- Removable tray that presents eight flat parts to a glue needle. An operator swaps it by hand.
- Parts: 37.5 x 63.5 mm, corner radius 8 mm, finished surfaces that must not be scratched.
- The tray drops onto a flat base between fences that leave 206 x 170 mm. The fences are 10 mm high, with 3.5 mm fillets in their inner corners. They stand only at the four corners: gaps of 94 mm at front and rear and 90 mm at the sides let the operator grip the tray's edges.
- Front and right fences are the datum. Four spring balls in the rear fence and two in the left push the tray against them with 40 N and 20 N.
- The balls sit 5 mm above the base and stand 1 mm out of the fence when free.
- Load: up to 80 N of parts, evenly spread. Glue drips, alcohol.
- 400 a year; part shapes will change from customer to customer.

Acetal is gentle on finished parts, slides past the spring balls and is easily milled. A mould would tie the tray to one part shape, so it is machined from sheet.

The tray measures 205.6 x 169.6 x 10 mm, which leaves 0.4 mm of play for the balls to take up. Its 4 mm corner radii clear the fillets of the fences. The lower edge has a 1 mm chamfer: the balls overlap the tray by 0.6 mm as it comes down, and the chamfer pushes them back.

Eight pockets of 38 x 64 mm, 3 mm deep, stand in two rows of four. They leave the parts 0.5 mm of play. Their 7 mm corner radius suits the parts' 8 mm and lets a 12.7 mm cutter clear each pocket quickly.

Two 9 mm grooves run between the pockets from front to rear. At least 4 mm of floor remains everywhere.

Four slots of 38 x 16 mm, 6 mm deep from the top, serve to lift the parts out. They run from front to rear across the 18 mm wall between the two rows, each midway across a front pocket and the one behind it. Each reaches 10 mm into both pockets and 3 mm below their floors, so a fingertip gets under the end of either part, and the floor stays 4 mm thick. A recess in the pocket floor alone would not do: if it ends even 2 mm inside the pocket's edge, the part covers it and no finger gets in.

The part in build123d (millimetres):

```python
"""Fixture tray. The origin is the middle of its underside; the front fence lies toward -Y, the right one toward +X."""

from build123d import *

FIXTURE = (226, 190, 10)
FENCE = 10
TRAY_PLAY = 0.4
TRAY_LEAD_IN = 1
POCKETS_X, POCKET_Y, POCKET, GROOVE_X, GROOVE_W = (22, 74), 41, (38, 64, 3), 48, 9
BOTH = (-1, 1)
CUT = Mode.SUBTRACT


def grid(dx, dy, z=0, x=0, y=0):
    """The corners of a dx by dy pattern about x, y; two points if one size is 0."""
    return sorted({(x + i * dx / 2, y + j * dy / 2, z) for i in BOTH for j in BOTH})


def block(x0, x1, y0, y1, z0, z1, mode=Mode.ADD):
    with Locations(((x0 + x1) / 2, (y0 + y1) / 2, (z0 + z1) / 2)):
        Box(abs(x1 - x0), abs(y1 - y0), abs(z1 - z0), mode=mode)


def pad(w, h, r, z0, z1, at=((0, 0),), plane=Plane.XY, mode=Mode.ADD):
    """Rounded rectangles on a plane, from z0 to z1 along its normal."""
    with BuildSketch(plane.offset(z0)) as outline:
        with Locations(*[p[:2] for p in at]):
            RectangleRounded(w, h, r)
    extrude(outline.sketch, z1 - z0, mode=mode)


def slots(length, width, z0, z1, at, plane=Plane.XY, turn=0):
    with BuildSketch(plane.offset(z0)) as outline:
        with Locations(*[p[:2] for p in at]):
            SlotOverall(length, width, rotation=turn)
    extrude(outline.sketch, z1 - z0, mode=CUT)


w, d, t = FIXTURE[0] - 2 * FENCE - TRAY_PLAY, FIXTURE[1] - 2 * FENCE - TRAY_PLAY, FIXTURE[2]
with BuildPart() as tray:
    pad(w, d, 4, 0, t)
    chamfer(tray.edges().group_by(Axis.Z)[0], TRAY_LEAD_IN)  # rides over the plungers
    for x in POCKETS_X:
        pad(*POCKET[:2], 7, t - POCKET[2], t, grid(2 * x, 2 * POCKET_Y), mode=CUT)
        slots(38, 16, t - 2 * POCKET[2], t, grid(2 * x, 0), turn=90)  # finger slots, open between the rows and under the parts' ends
    for s in BOTH:
        block(s * GROOVE_X - GROOVE_W / 2, s * GROOVE_X + GROOVE_W / 2, -d / 2, d / 2, t - POCKET[2], t, CUT)

result = tray.part
```
